A small caged drone rolls on two 500 mm rings, each made of five flat segments. This part bridges a joint between two segments. One lies on each face of the ring.

- Ring: 2 mm thick, from radius 231 to 250 mm, with a 0.4 mm gap at the joint.
- Each segment has a 2.2 mm hole for an M2 screw, 19 mm from the joint, on the tangent line at radius 240 mm.
- The joint lies midway between two supports about 159 mm apart. A hard landing puts 131 N on the rim, in the plane of the ring, possibly right at the joint.
- Nothing may stand out past the ring's outer or inner edge.
- Dry, dusty floors.
- 100 a year.

With 131 N midway between supports 159 mm apart, the joint sees between 2.6 N·m (built-in ends) and 5.2 N·m (free ends). One screw in each segment would let the joint hinge, so the splice is also bonded, and its flat underside is the glue face.

I make it 54 mm long and 16 mm wide, narrowing to 12 at the ends. On the 240 mm line its corners reach radius 248.4, inside the rim.

A solid 3 mm plate would waste mass at the edge of a wheel. A 1 mm floor with a 1 mm rim standing to 3 mm keeps material where in-plane bending needs it. A pair has a section modulus of about 140 mm³, so the stress is 18 to 37 MPa. Sintered PA12 takes roughly 48, so the upper figure leaves little in hand.

Sintering makes the tray without tooling. The holes are 2.4 mm to allow for scatter.

The part in FreeCAD (millimetres):

```python
"""Splice. x points outward from the ring's centre and is 0 at radius 240 mm; y runs along the ring, with the joint at 0; z = 0 is the ring's middle plane."""

import FreeCAD as App
import Part
from FreeCAD import Vector

RING_T = 2
FISH_T, FISH_FLOOR, FISH_RIM = 3, 1, 1  # a floor on the ring, with a rim round it
SPLICE_L, SPLICE_W, SPLICE_END_W, SPLICE_BOLT = 54, 16, 12, 19
M2_SINTERED = 2.4
CORNER_R = 3
length = SPLICE_L
width = SPLICE_W
end_width = SPLICE_END_W
bolt = SPLICE_BOLT


def rounded_prism(face, height, radius):
    """The face extruded upwards, with its upright edges rounded."""
    prism = face.extrude(Vector(0, 0, height))
    upright = [e for e in prism.Edges if e.BoundBox.ZLength > height / 2]
    return prism.makeFillet(radius, upright)


side = [(end_width / 2, -length / 2), (width / 2, -length / 4), (width / 2, length / 4), (end_width / 2, length / 2)]
points = [Vector(x, y, RING_T / 2) for x, y in side + [(-x, -y) for x, y in side]]
outline = Part.Face(Part.makePolygon(points + points[:1]))
plate = rounded_prism(outline, FISH_T, CORNER_R)

pocket = outline.makeOffset2D(-FISH_RIM).translated(Vector(0, 0, FISH_FLOOR))
plate = plate.cut(rounded_prism(pocket, FISH_T, CORNER_R - FISH_RIM))

for y in (-bolt, bolt):
    plate = plate.cut(Part.makeCylinder(M2_SINTERED / 2, 2 * FISH_T, Vector(0, y, 0)))

result = plate
Part.show(result)
```
